- Upper pivot of a gripper jaw in a harvesting robot; it also props a small bridge plate above the gripper's frame.
- On it swings the jaw's steel lever: 4 mm raw plate, bore 6.1, with a 0.5 mm polymer washer (bore 6.1) on each side.
- An M3 screw runs down the axis through bridge, pivot and frame and clamps all three.
- The lever must stay free whatever the plate's thickness tolerance. The bridge's height is still open and will follow this part.
- Motion: 27° at every spear, a few thousand times a day.
- Load: about 300 N sideways for a moment as the blades cut.
- Damp, with plant sap; no greasing.
- 80 a year.

The screw has to be tight and the lever has to be loose, so the clamping force must pass through something longer than the lever's stack. A plain turned sleeve does this, and saves the lever from running on a thread.

- Lever and washers are 4 + 2 × 0.5 = 5 thick. The sleeve is 5.5 long, so 0.5 of end play is left for the scatter of raw plate. That length also sets the bridge's height.
- Outside it is 5.98, with 0.12 of play in the 6.1 bores: free when dirty, yet small against a spear.
- The 3.1 bore guides the M3 screw closely, which keeps bridge and frame in line.
- While cutting, the pressure is 300 / (5.98 × 4) = 12.5 MPa, modest for slow, short swings.
- 303 stainless turns easily and stands sap without a coating that would wear off.
- One end is chamfered by 0.3 to lead the lever on.

The model, in FreeCAD:

```python
"""Jaw sleeve."""

import FreeCAD as App
import Part
from FreeCAD import Vector

SLIP = 0.02  # the sleeve's outside is this much under 6
small_idler_bore = 6
small_pin_bore = 3.1
small_pin_length = 5.5


def turned(*profile):
    """Revolves a profile of diameters and heights about z."""
    points = [Vector(d / 2, 0, z) for d, z in profile]
    section = Part.Face(Part.makePolygon(points + points[:1]))
    return section.revolve(Vector(0, 0, 0), Vector(0, 0, 1), 360)


d = small_idler_bore - SLIP

sleeve = turned((small_pin_bore, 0), (d - 0.6, 0), (d, 0.3), (d, small_pin_length), (small_pin_bore, small_pin_length))

result = sleeve
Part.show(result)
```
